Seven identical spacers go into each drone, 700 a year. Five stand between two 2 mm frame plates and keep their facing surfaces 70 mm apart. Two stand on the upper plate and hold a cover's screw seat 70 mm above it.

With the lower end face as datum, an M5 screw enters on the axis at each end, at heights 0 and 70. The screws reach up to 8.5 mm into the spacer. Two of the spacers steady the upper plate where flight loads compress it; allow 150 N of push or pull along the axis. All stand in outdoor air: five under a cover, and the rear two between the plates behind it, where rain reaches them.

Height is the only size that matters to the plates, so both ends are faced on the lathe, to 70 mm. The bar is 10 mm round 6061-T6. It leaves a 2.5 mm ring round the M5 thread, and 150 N over that ring's 59 mm² is under 3 MPa. The finished spacers are anodised against the rain, and thread lock on the rear two's steel screws keeps water out of their threads.

Each end is tapped 10 mm deep, so the longest screw stops before the thread does, and the drill goes 2.4 mm further to give the tap room. The middle stays solid; a through hole would save little and take a long drill. Chamfers of 0.4 mm keep burrs off the plates. Both ends are alike, so the piece cannot be fitted the wrong way round.

CAD program (CadQuery, mm):

```python
"""Standoff."""

import cadquery as cq

PITCH = {3: 0.5, 4: 0.7, 5: 0.8, 6: 1}
LEAD_IN = 0.4
FORK_H = 70
THREAD_DEPTH = 10
STANDOFF_D = 10


def turned(profile):
    """A body of revolution about Z through (radius, z) corners."""
    return cq.Workplane("XZ").polyline(profile).close().revolve(360, (0, 0), (0, 1))


def tapped(d, depth):
    """A blind tapped hole's room: the drill goes three pitches deeper than the thread."""
    core, bottom = (d - PITCH[d]) / 2, depth + 3 * PITCH[d]
    return turned([(0, 0), (d / 2, 0), (d / 2, -depth), (core, -depth), (core, -bottom), (0, -bottom - 0.6 * core)])


def post(height):
    room = tapped(5, THREAD_DEPTH)
    return (
        cq.Workplane("XY")
        .circle(STANDOFF_D / 2)
        .extrude(height)
        .faces("<Z or >Z")
        .edges()
        .chamfer(LEAD_IN)
        .cut(room.translate((0, 0, height)))
        .cut(room.mirror("XY"))
    )


def make_standoff():
    return post(FORK_H)


result = make_standoff()
```
